A drone of 78 kg lands on two skids. Four soft feet, one at each skid end, take the ground contact.

What the foot must do:
- fit over a carbon tube of 30 mm outside diameter and stay there;
- keep the metal fittings that join skid and leg off the ground at rest. They are 36 mm across, centred on the tube, and the tube bends about 2.4 mm toward the ground there;
- carry 191 N, a quarter of the weight, on grass or gravel;
- lie within the 526 mm of free tube between fitting and skid end.

Wet ground, sun and frost. 600 a year.

A plain sleeve has no right way up and can be cut from extruded foam tube, so 600 a year need no mould. Firm EPDM foam suits wet ground and sun.

The outside is 48 mm, which puts the ground 6 mm below the metal fittings. The tube's bending uses 2.4 of that, so the foam may sink by up to 3.6; I expect about 2, to be tested.

The sleeve is 310 mm long, but the bending tube loads its inner end most. Sunk by 2 mm, it touches over a strip about 19 mm wide. If only 100 mm of the length bears, that is 191 / (19 × 100), or 100 kPa, for a foam that needs 250 kPa to be squeezed by a quarter.

The bore is 30.1 mm, so the sleeve slides on over wet glue. That leaves a wall of just under 9 mm.

The part in build123d (millimetres):

```python
"""Foam sleeve. Firm EPDM foam, 250 kPa at a quarter: at take-off mass it should give about 2 and the skid tube 2.4, of the 6 under the metal fittings."""

from build123d import *

LEG_D = 30
FOAM_D, FOAM_L, GLUE_GAP = 48, 310, 0.1
FOAM_WALL = (FOAM_D - LEG_D - GLUE_GAP) / 2
LOW = (Align.CENTER, Align.CENTER, Align.MIN)
d = FOAM_D
wall = FOAM_WALL
length = FOAM_L
side_holes = ()
top_holes = ()

with BuildPart() as piece:
    with BuildSketch(Plane.YZ):
        Circle(d / 2)
        Circle(d / 2 - wall, mode=Mode.SUBTRACT)
    extrude(amount=length)
    for x, hole in side_holes:
        with Locations(Plane.XZ * Pos(x, 0)):
            Cylinder(hole / 2, 2 * d, mode=Mode.SUBTRACT)
    for x, hole in top_holes:
        with Locations((x, 0)):
            Cylinder(hole / 2, d, align=LOW, mode=Mode.SUBTRACT)

result = piece.part
```
